A boom swings through 104° on two short, fixed pins of 79.95 mm, one on each side, and this is the bearing between pin and boom. It goes into a stepped seat in the boom's side plate, 90 mm in diameter and 13 mm deep from the plate's outer face. From that face, the cheek that holds the pin is 5 mm further out, and the pin's end reaches 12 mm in. The boom can shift sideways against the cheek. Lifting and slewing together load either side with up to 63 kN, radially, at slow speed, and can spread the cheek and its pin 4 mm outward. Grease arrives through the pin, 4 mm inside the plate's face, but so does grit. 40 a year are wanted.

Slow swinging under high load, with grease and some dirt, suits phosphor bronze better than rollers, for which 5 mm of wall has no room anyway. I turn it from tube.

The straight bore meets the pin over about 14.5 mm, or 10.5 mm once the cheek has spread, so 63 kN presses with 63,000 / (80 × 10.5) = 75 MPa. That is high, and only the slow movement and regular grease allow it.

Outside it is 0.08 mm larger than its seat, for a press fit. The bore is turned to 80.1 mm, because it closes in a little when pressed. The sleeve stops 0.5 mm short of the seat's floor, so the flange is sure to seat.

That flange, 110 mm across and 4.5 mm thick, takes the sideways rubbing and leaves 0.5 mm to the cheek. Chamfers at both ends lead the bush into its seat and the pin into the bush.

The part in build123d (millimetres):

```python
"""Trunnion bush."""

from build123d import *

BUSH_PRESS = 0.08
BUSH_PLAY = 0.1
TRUNNION = 80
TRUNNION_BUSH, TRUNNION_SEAT = (90, 110, 4.5), (13, 70)  # seat, flange across and thick; the seat's depth in the boom's side plate, and the hole in its floor


def spin(profile, mode=Mode.ADD, plane=Plane.XY):
    """A half section of (r, z), revolved about the plane's normal in the open part."""
    with BuildSketch(Plane(plane.origin, plane.x_dir, -plane.y_dir)) as half:
        Polygon(*profile, align=None)
    revolve(half.sketch, Axis(plane.origin, plane.z_dir), mode=mode)


def turned(profile):
    with BuildPart() as part:
        spin(profile)
    return part.part


outer, flange, thick = TRUNNION_BUSH
r, R, end = (TRUNNION + BUSH_PLAY) / 2, (outer + BUSH_PRESS) / 2, 0.5 - TRUNNION_SEAT[0]

result = turned([(r + 0.5, end), (R - 0.5, end), (R, end + 1), (R, 0), (flange / 2, 0), (flange / 2, thick - 0.5), (flange / 2 - 0.5, thick), (r + 1, thick), (r, thick - 1), (r, end + 0.5)])
```
